There is a Ø20 port in the robot's shoulder through which the harness is greased. It needs a lid.

Datum is the port's centre, on a flat pad left as cast. Two M4 threads, 7 deep, lie 21 mm to the left and right of it. The pad's visible face runs from −31 to +89 across and from −17 to +17 the other way, and its upper right corner is cut away along a line from (86, −3) to (59, 17). A rubber gasket of the pad's outline, 1.2 thick, goes underneath and should end up at 1 mm.

The robot is sealed to IP65 against coolant spray and painted white. No load beyond the gasket's. The lid comes off only for service; 25 a year.

The lid only has to press a gasket round one small port, so a flat plate will do. It is 2 mm 5052-H32 aluminium, laser cut and painted: it won't rust under coolant if the paint chips.

The two screws stand 42 mm apart with the port midway between them. The plate presses hardest at the screws and less midway, beside the port, but 42 mm is a short span for 2 mm of aluminium, and it still squeezes the rubber there. Its holes are Ø4.5.

The outline follows the pad, cut-away corner included, with 4 mm radii at the corners. This covers the whole gasket.

The long end reaches 68 mm past the right-hand screw and has no screw of its own. It may press the rubber only lightly there. I accept that, because nothing opens under that end; the sealing ring lies round the port.

CAD program (FreeCAD, mm):

```python
"""Turret cover. The port's centre is at (-3, 0), and z = 0 is the face on the gasket."""

import FreeCAD as App
import Part
from FreeCAD import Vector

Z = Vector(0, 0, 1)
TURRET_COVER = [(-34, -17), (86, -17), (83, -3), (56, 17), (-32, 17)]
TURRET_COVER_SCREWS = [(-24, 0), (18, 0)]
PANEL = 2
THREADS = {3: (0.5, 3.4, 5.5, 2.5), 4: (0.7, 4.5, 7, 3), 5: (0.8, 5.5, 8.5, 4), 6: (1, 6.6, 10, 5), 8: (1.25, 9, 13, 6),
           10: (1.5, 11, 16, 8), 12: (1.75, 14, 18, 10), 16: (2, 18, 24, 14)}


def clearance(points, way, m, depth):
    """Clearance holes that come with the blank: cut by the laser, printed, or in a bought part."""
    return [Part.makeCylinder(THREADS[m][1] / 2, depth, p, way) for p in points]


def at_z(z, points):
    return [Vector(x, y, z) for x, y in points]


thickness = PANEL
holes = [(TURRET_COVER_SCREWS, 4)]

corners = at_z(0, TURRET_COVER)
shape = Part.Face(Part.makePolygon(corners + corners[:1]))
plate = shape.extrude(Z * thickness)
plate = plate.makeFillet(4, [e for e in plate.Edges if e.BoundBox.ZLength > thickness / 2])
for points, m in holes:
    plate = plate.cut(clearance(at_z(thickness, points), -Z, m, thickness))

result = plate
Part.show(result)
```
